- Gives crew who work on top of an underwater vehicle a non-slip place for knees and tools, and keeps them off the painted foam. One lies each side of the centreline; 12 a year.
- Datum: the centreline, abreast of the bow thruster wells. x runs outboard, y aft. The top is flat out to x = 450, and the mat is glued to it.
- Thruster wells of Ø212 are centred at (348, 0) and (348, 998) and open outboard. They suck in water, so stay at least 45 mm from their edges.
- A lifting slot reaches x = 52 between y = 403 and 643. Leave 80 mm beside it for hands.
- No step above 3 mm.
- Seawater, sun, and 100 bar at depth.

Nothing here carries more than a kneeling person, so a flat sheet will do. EPDM stands sun and seawater, and solid rubber doesn't collapse at 100 bar as a cellular mat would. At 2 mm it stays under the permitted step.

The mat is 148 × 778 mm, from x = 146 to 294 and from y = 70 to 848. That leaves 94 mm beside the lifting slot. The forward outer corner would hang over the bow well, so it is cut away on a radius of 165 mm about the well's centre, 59 mm from the edge. The aft corner can stay square: it is 53 mm from the stern well.

Both faces are alike, so the same piece turned over fits the other side. One outline, cut from sheet, covers both.

Plain faces would miss the need for grip: smooth EPDM is slippery when wet. So the sheet is one with a coarse texture moulded into both faces, about 0.5 mm deep, and the 2 mm are measured over it. That leaves 1 mm of solid rubber between the two textures. Whichever face lies underneath, the glue fills its texture.

CAD program (build123d, mm):

```python
"""Mat. The origin is on the centreline, 478 aft of the brief's datum: y here is the brief's y less 478. The underside is z = 0.

The sheet has a coarse texture in both faces, which isn't drawn; MAT_T is measured over it."""

from build123d import *

WELL_X = 348
WELL_YS = (-478, 520)
MAT_X, MAT_Y, MAT_T, MAT_CORNER_R = (146, 294), (-408, 370), 2, 135


def anticlockwise(points):
    return points if sum(a[0] * b[1] - a[1] * b[0] for a, b in zip(points, points[1:] + points[:1])) > 0 else points[::-1]


def outline(corners, plane=Plane.XY):
    """A polygon through (x, y) or (x, y, radius)."""
    with BuildSketch(plane) as sketch:
        Polygon(*anticlockwise([c[:2] for c in corners]), align=None)
        for x, y, radius in (c for c in corners if len(c) == 3):
            fillet(sketch.vertices().sort_by_distance((x, y, 0))[0], radius)
    return sketch.sketch


with BuildPart() as mat:
    with BuildSketch():
        add(outline([(MAT_X[0], MAT_Y[0]), (MAT_X[1], MAT_Y[0]), (MAT_X[1], MAT_Y[1]), (MAT_X[0], MAT_Y[1])]))
        with Locations((WELL_X, WELL_YS[0])):
            Circle(MAT_CORNER_R + 30, mode=Mode.SUBTRACT)
    extrude(amount=MAT_T)

result = mat.part
```
